Fixed axle for a nylon road roller in a rubber-track unit. All positions are from the roller's middle, alike on both sides.

- Two sealed ball bearings, 20 x 42 x 12 mm, stand with their inner faces at 44 mm. Their inner rings are 27 mm across outside.
- The nylon grows with warmth and water, so each inner ring needs 0.5 mm of float either way.
- Side arms have inner faces at 56.5 mm, with pockets 20 mm wide and open below, whose floors are at 62 mm.
- An M8 x 25 countersunk screw comes through each arm, its tip reaching 49 mm.
- Between the bearings the roller's bore is 34 mm.
- Load 2,250 N upward on the roller, in mud. The axle doesn't turn.
- 480 a year.

Strength hardly matters here. Each end takes 1,125 N about 9 mm from the bearing's middle, so the 20 mm diameter sees some 13 MPa. The bearings set the size.

The axle is turned from C45 bar, 124 mm long. Its ends are 19.98 mm, to slide into bearings and pockets. The middle is 25 mm, which gives each inner ring a shoulder and still clears the roller's bore. The shoulders stand at 43.5 mm, not 44, which provides the inward float; the arms at 56.5 provide the rest.

Both ends have M8 threads 16 mm deep. The screws reach 13 mm into them and draw the end faces on to the pocket floors, so the arms stay at a fixed distance and never pinch the bearings. The axle is plated, with its seats masked to keep the fit.

CAD program (OpenSCAD, mm):

```openscad
// Roller axle.

$fn = 96;

PITCH = 1.25;  // M8
TAP_SIZE = 8;
TAP_DRILL = 6.8;
ROLLER_BEARING = [20, 42, 12, 27];
ROLLER_SEAT = 44;
ROLLER_FLOAT = 0.5;  // each way, for a roller's inner rings, so that the nylon can grow
ROLLER_AXLE_D = 25;
ROLLER_AXLE_END = 62;
ROLLER_TAP = 16;
RUN_FIT = 0.02;  // comes off a shaft that slides into its bore
LEAD_IN = 0.5;
eps = 0.01;

// A solid of revolution about z from its (radius, z) corners.
module turned(profile) {
    rotate_extrude() polygon(profile);
}

// The whole outline of a shaft from the half of it above z = 0.
function mirrored(half) = concat(
    [for (i = [len(half) - 1 : -1 : 0]) [half[i][0], -half[i][1]]],
    half
);

function drilled_depth(thread) = thread + 4 * PITCH;

// The room of a blind tapped hole in a shaft's upper end, with the drill's point.
module tapped_end(face, thread) {
    core = TAP_DRILL / 2;
    floor_z = face - drilled_depth(thread);
    turned([
        [0, floor_z - core * tan(20)],
        [core, floor_z],
        [core, face - thread],
        [TAP_SIZE / 2, face - thread],
        [TAP_SIZE / 2, face + eps],
        [0, face + eps]
    ]);
}

function roller_axle_end() =
    let (r = (ROLLER_BEARING[0] - RUN_FIT) / 2, shoulder = ROLLER_SEAT - ROLLER_FLOAT)
    [
        [ROLLER_AXLE_D / 2, shoulder],
        [r, shoulder],
        [r, ROLLER_AXLE_END - LEAD_IN],
        [r - LEAD_IN, ROLLER_AXLE_END],
        [0, ROLLER_AXLE_END]
    ];

difference() {
    turned(mirrored(roller_axle_end()));
    for (a = [0, 180])
        rotate([a, 0, 0]) tapped_end(ROLLER_AXLE_END, ROLLER_TAP);
}
```
